Operators lift this ring out of a wafer developer every day to rinse it. It rests on the flat deck round the bowl's opening and carries two other pieces.

Datum: the spin axis at the deck's top. The deck's opening is 379 mm. A collar of 378 mm outside diameter is welded into the ring, flush with its top, and hangs through the opening. A PTFE drip funnel sits at (193.9, −51.9). Its shank is 14.08 mm in diameter and is pressed into the ring; its head of 18 mm rests on top. The shank also passes through the deck and stops the ring from turning.

Nozzles sweep across 26 mm above the deck. The nearest fixed block on the deck is 221 mm from the axis. The shut lid's front lip reaches to 214 mm from the axis, 3 to 4.5 mm above the deck. Developer (2.38% TMAH) and water run over the ring. Make 30 a year.

The funnel decides how wide this ring must be. Its centre is 200.7 mm from the axis, so its 18 mm head reaches from 191.7 to 209.7 mm. An outside diameter of 424 mm, or 212 mm radius, supports the whole head and leaves 4.3 mm of metal outside the 14 mm hole. It also stays 9 mm clear of the block on the deck and 2 mm clear of the shut lid's lip, or 1.5 mm when the collar sits against one side of the opening.

The bore is 378 mm to take the collar. The ring then overlaps the deck by 22.5 mm all round.

I cut it from 4 mm 316L, which resists the developer and welds to the collar. The thickness gives the PTFE shank 4 mm of grip at 0.08 mm interference, so the hole is reamed after laser cutting. The ring weighs about 0.9 kg. With its collar, 20 mm high and 1.5 mm thick, and the funnel, operators lift about 1.2 kg, light enough for every day. It is polished together with its collar.

CAD program (build123d, mm):

```python
"""Rim."""

import math
from build123d import *

SHEET = 1.5
SPIN_Y = 280
RIM_D = 424
RIM_BORE = 375
RIM_T = 4
ARM_REACH, ARM_BEARING_ANGLE = 280, 54  # the nozzles' arm pivots at this distance and angle from the spin axis, and is as long
ARM_AT = (ARM_REACH * math.cos(math.radians(ARM_BEARING_ANGLE)), SPIN_Y + ARM_REACH * math.sin(math.radians(ARM_BEARING_ANGLE)))
ARM_HEADING, ARM_RANGE = 236.5, (-8, 39.5)
POT_D = 14
POT_AT = tuple(a + ARM_REACH * f(math.radians(ARM_HEADING + ARM_RANGE[1])) for a, f in zip(ARM_AT, (math.cos, math.sin)))
CUT = Mode.SUBTRACT


def rod(d, z0, z1, mode=Mode.ADD):
    with Locations((0, 0, (z0 + z1) / 2)):
        Cylinder(d / 2, abs(z1 - z0), mode=mode)


def holes(places, d, z0, z1):
    with Locations(*places):
        rod(d, z0, z1, CUT)


with BuildPart() as rim:
    rod(RIM_D, 0, RIM_T)
    rod(RIM_BORE + 2 * SHEET, 0, RIM_T, CUT)
    holes([(POT_AT[0], POT_AT[1] - SPIN_Y)], POT_D, 0, RIM_T)

result = rim.part
```
